The output of a micro servo: 0.34 N m at stall, 34 N horn pull, damp air, 200,000 a year. On its axis, z = 0 lies 0.1 mm above a thrust face; units mm. Below: a 3.0 plain bore, z −3.8 to −1.9. Above: a ball bearing, bore 6, inner ring 6.9 across, z 2.4 to 4.9, slid on from the top. The cover ends at z 5.95; then comes a horn with 46-tooth spline, module 0.125, 30°, 5.9 across, 4 long, held by an M2.5 screw. The driving pinion, 7.2 away toward −x, has 12 teeth, module 0.3, 20°, shift +0.5, z −0.3 to 2.2. Its wheel comes within 1.8 of the axis below z −0.3. Stop faces at x −0.75, y ±2.8 to ±5.3, z −1.9 to −0.3, must be met 90° from neutral. A sensor coupler's 0.94 slot, z −5.3 to −3.9, runs along y at neutral.

Spline, wheel, stop and sensor drive must keep their angles to each other, so I make them one piece. The spline is too fine for our hobs; metal injection moulding forms it with the rest. Stainless 420 hardens for the teeth and resists damp at the exposed end.

The wheel has 36 teeth, shifted −0.5, and is 2.2 mm wide. A ring groove halves its section, except round the lug. That lug is 1.5 mm thick at a radius of 3.7 mm, so it touches the stop faces at 90°. It takes 340 / 3.7 = 92 N, about 250 MPa at its root.

Journal and shank are ground, to 2.97 and 5.994 mm. The journal ends below the lug, clear of the grinding wheel, and a 3.2 mm neck passes the neighbouring wheel by 0.2 mm. A 6.9 mm shoulder meets the bearing's inner ring and takes a pull on the horn.

A 1 mm tongue at the foot fills the coupler's slot. The top is tapped M2.5, 4 mm deep.

CAD program (FreeCAD, mm):

```python
"""Output shaft."""

import FreeCAD as App
import Part
from FreeCAD import Vector
from math import acos, asin, cos, pi, radians, sin, sqrt, tan

DRAFT = 0.5
WALL = 1
FINE = 0.03  # play on diameter at the journal
LEAD_IN = 0.3
TOWER_Z = 29.6
THIN_WALL = 0.8  # the cover's wall over the bearing


class Gear:
    def __init__(self, module, teeth, shift, width, pressure_angle=20):
        self.module = module
        self.teeth = teeth
        self.shift = shift
        self.width = width
        self.pressure_angle = pressure_angle

    @property
    def tip_d(self):
        return self.module * (self.teeth + 2 + 2 * self.shift)

    @property
    def root_d(self):
        return self.module * (self.teeth - 2.5 + 2 * self.shift)


MODULE = 0.3
SHIFT = 0.5
ROOT_RADIUS = 0.3
OUTPUT_WHEEL = Gear(MODULE, 36, -SHIFT, 2.2)
BACKLASH = 0.015
GROOVE_D, GROOVE_W, GROOVE_DRAFT = 6.7, 1.5, 3  # a ring groove cores the wheel to half its width
OUTPUT_WHEEL_Z = 23.9
EDGE = 0.1  # small chamfers and margins
SPLINE = Gear(0.125, 46, -0.4, 4, pressure_angle=30)  # 46-tooth servo spline, 5.9 across; too fine for our hobs, so moulded
SPLINE_BEVEL_W, SPLINE_BEVEL_H = 0.6, 0.4
SPLINE_Z, RUN_OUT = 30.1, 0.35  # its grooves run out into the plain shank
HORN_THREAD, HORN_PITCH, HORN_THREAD_L, HORN_HOLE_L = 2.5, 0.45, 4, 5.5  # M2.5 horn screw
BEARING_BORE = 6
BEARING_W = 2.5
BEARING_Z = TOWER_Z - THIN_WALL - BEARING_W
INNER_RING_D = 6.9
SHANK_D = BEARING_BORE - 0.006  # g5, slides into the bearing
JOURNAL_BORE, JOURNAL_L, JOURNAL_Z, NECK_D = 3, 2, 20.3, 3.2  # the journal ends below the lug, out of the grinding wheel's way
JOURNAL_D = JOURNAL_BORE - FINE
LUG_D, LUG_H, LUG_R = 1.5, 1.5, 3.7
TONGUE_T, TONGUE_H = 1, 1.4


def lean(height, angle=DRAFT):
    """What a drafted wall moves over that height."""
    return height * tan(radians(angle))


def polygon(points):
    """A flat face with these corners."""
    return Part.Face(Part.makePolygon(points + points[:1]))


def radius_arc(start, end, radius):
    """The short arc from start to end, in XY, that bulges to the right."""
    chord = end - start
    sagitta = radius - sqrt(radius ** 2 - (chord.Length / 2) ** 2)
    right = Vector(chord.y, -chord.x, 0).normalize()
    return Part.Arc(start, (start + end) * 0.5 + right * sagitta, end).toShape()


def toothed(gear):
    """The gear's section, as a face; a tooth lies on +x."""
    alpha = radians(gear.pressure_angle)
    pitch_r, root_r, tip_r = gear.module * gear.teeth / 2, gear.root_d / 2, gear.tip_d / 2
    base_r = pitch_r * cos(alpha)
    thickness = gear.module * (pi / 2 + 2 * gear.shift * tan(alpha)) - BACKLASH
    foot_r = max(root_r, base_r)
    blend = ROOT_RADIUS * gear.module if foot_r > root_r else 0
    spread = asin(blend / (root_r + blend))
    blend_r = (root_r + blend) * cos(spread)

    def flank(r, tooth, side, beyond=0):
        roll = acos(min(base_r / r, 1))
        half = thickness / (2 * pitch_r) + tan(alpha) - alpha - tan(roll) + roll + beyond
        angle = 2 * pi * tooth / gear.teeth + side * half
        return Vector(r * cos(angle), r * sin(angle), 0)

    edges = []
    for tooth in range(gear.teeth):
        for side in (-1, 1):
            curve = Part.BSplineCurve()
            curve.interpolate([flank(foot_r + (tip_r - foot_r) * (k / 5) ** 1.5, tooth, side) for k in range(6)])
            edges.append(curve.toShape())
            if blend:
                low, high = flank(root_r, tooth, side, spread), flank(blend_r, tooth, side)
                edges.append(Part.LineSegment(high, flank(foot_r, tooth, side)).toShape())
                edges.append(radius_arc(low, high, blend) if side > 0 else radius_arc(high, low, blend))
        edges.append(radius_arc(flank(tip_r, tooth, -1), flank(tip_r, tooth, 1), tip_r))
        edges.append(radius_arc(flank(root_r, tooth, 1, spread), flank(root_r, tooth + 1, -1, spread), root_r))
    return Part.Face(Part.Wire(Part.sortEdges(edges)[0]))


def turned(*profile):
    """A turned blank from (diameter, z) corners."""
    face = polygon([Vector(d / 2, 0, z) for d, z in profile])
    return face.revolve(Vector(0, 0, 0), Vector(0, 0, 1), 360)


def groove_core():
    """The drafted room of the ring groove."""
    height = OUTPUT_WHEEL.width / 2
    inset = lean(height, GROOVE_DRAFT)
    ring = turned((GROOVE_D - GROOVE_W, 0), (GROOVE_D + GROOVE_W, 0),
                  (GROOVE_D + GROOVE_W - 2 * inset, height), (GROOVE_D - GROOVE_W + 2 * inset, height))
    # the wheel stays solid round the lug
    half = (LUG_D + WALL) / 2
    bridge = polygon([Vector(0, -half, 0), Vector(0, half, 0),
                      Vector(0, half + inset, height), Vector(0, -half - inset, height)])
    return ring.cut(bridge.extrude(Vector(GROOVE_D, 0, 0)))


def shaft_blank():
    """The output shaft as sintered. The wheel's underside is at z = 0."""
    foot, bearing_z, spline_z = JOURNAL_Z - OUTPUT_WHEEL_Z, BEARING_Z - OUTPUT_WHEEL_Z, SPLINE_Z - OUTPUT_WHEEL_Z
    top, wide = spline_z + SPLINE.width, 2 * SPLINE.tip_d

    spline = toothed(SPLINE).extrude(Vector(0, 0, SPLINE.width)).translated(Vector(0, 0, spline_z))
    spline = spline.cut(turned((SPLINE.tip_d - 2 * SPLINE_BEVEL_W, top), (wide, top),
                               (SPLINE.tip_d + 2 * SPLINE_BEVEL_W, top - 2 * SPLINE_BEVEL_H)))

    wheel = toothed(OUTPUT_WHEEL).extrude(Vector(0, 0, OUTPUT_WHEEL.width)).cut(groove_core())
    lug = Part.makeCone(LUG_D / 2, LUG_D / 2 - lean(LUG_H), LUG_H, Vector(LUG_R, 0, 0), Vector(0, 0, -1))

    # Journal and neck, shoulder against the bearing's inner ring, and shank
    journal = turned((0, foot), (JOURNAL_D - 2 * LEAD_IN, foot), (JOURNAL_D, foot + LEAD_IN), (JOURNAL_D, foot + JOURNAL_L),
                     (NECK_D, foot + JOURNAL_L), (NECK_D, 0), (0, 0))
    shank = turned((0, OUTPUT_WHEEL.width), (INNER_RING_D, OUTPUT_WHEEL.width), (INNER_RING_D, bearing_z), (SHANK_D, bearing_z),
                   (SHANK_D, spline_z), (SPLINE.root_d - EDGE, spline_z + RUN_OUT), (0, spline_z + RUN_OUT))

    # tongue that turns the coupler, square to the lug
    end, half, bevel = foot - TONGUE_H, TONGUE_T / 2, 2 * EDGE
    blade = polygon([Vector(x, -JOURNAL_D / 2, z) for x, z in (
        (-half, foot), (-half, end + bevel), (-half + bevel, end),
        (half - bevel, end), (half, end + bevel), (half, foot))]).extrude(Vector(0, JOURNAL_D, 0))
    tongue = Part.makeCylinder(JOURNAL_D / 2 - LEAD_IN, TONGUE_H, Vector(0, 0, end)).common(blade)

    return wheel.fuse([lug, journal, shank, spline, tongue]).removeSplitter()


top, core_d = SPLINE_Z + SPLINE.width - OUTPUT_WHEEL_Z, HORN_THREAD - HORN_PITCH
# Tapped for the horn screw
tapped_hole = turned((0, top), (HORN_THREAD + 2 * EDGE, top), (HORN_THREAD, top - EDGE), (HORN_THREAD, top - HORN_THREAD_L),
                     (core_d, top - HORN_THREAD_L), (core_d, top - HORN_HOLE_L), (0, top - HORN_HOLE_L - 0.3 * core_d))
shaft = shaft_blank().cut(tapped_hole)

result = shaft.removeSplitter()
Part.show(result)
```
